A gauge pointer must come to rest against something at zero. That is this part, fixed to the dial.

The dial is aluminium sheet 1 mm thick, with a 1.8 mm hole for the part. The hole's centre lies 1.3 mm from the line where the pointer's edge has to stop. Above the dial's face the pointer normally fills 1.0 to 1.5 mm. Depending on how it is fitted, it may sit 0.6 lower or 1.0 higher.

A needle at 380 V sweeps across with its back 6 mm above the dial, and needs at least 3 mm of air to this earthed part. The pointer presses with less than 0.1 N. The part mustn't work loose under vibration. 2,000 a year.

The height is squeezed from both sides. The pointer can reach 2.5 mm above the dial, and the live needle allows no more than 3. I make the pin 2.6 mm high, which leaves 3.4 mm of air. Its edge is rounded by 0.3 mm, so the side is straight up to 2.3, and a pointer at its highest, from 2.0 to 2.5, still meets it.

The diameter is 2.6 mm, so that its side stands on the stopping line. The load is negligible.

I turn it from C260 brass, which is ductile enough to rivet. Its tenon starts thinner than the 1.8 mm hole, swells to fill it and is headed behind the dial to 2.6 mm across and 0.3 high. No thread can then shake loose. The front end has a 1 mm hole, 1.3 deep.

CAD program (FreeCAD, mm):

```python
"""Stop pin."""

import FreeCAD as App
import Part
from FreeCAD import Vector

RIVET_H = 0.3
RIVET_LAP = 0.8
DIAL_T = 1
STOP_D = 2.6
STOP_H = 2.6
STOP_HOLE = 1
PIN_TENON = 1.8


def make_pin(d, length, tenon, sheet, dome):
    """A pin that stands on a sheet and is riveted behind it."""
    body = Part.makeCylinder(d / 2, length)
    top_edges = [e for e in body.Edges if all(v.Z > length / 2 for v in e.Vertexes)]
    body = body.makeFillet(dome, top_edges)
    neck = Part.makeCylinder(tenon / 2, sheet, Vector(0, 0, -sheet))
    rivet = Part.makeCylinder(
        (tenon + RIVET_LAP) / 2, RIVET_H, Vector(0, 0, -sheet - RIVET_H)
    )
    return body.fuse(neck).fuse(rivet)


pin = make_pin(STOP_D, STOP_H, PIN_TENON, DIAL_T, 0.3)

hole = Part.makeCylinder(STOP_HOLE / 2, STOP_H / 2, Vector(0, 0, STOP_H / 2))
result = pin.cut(hole)
Part.show(result)
```
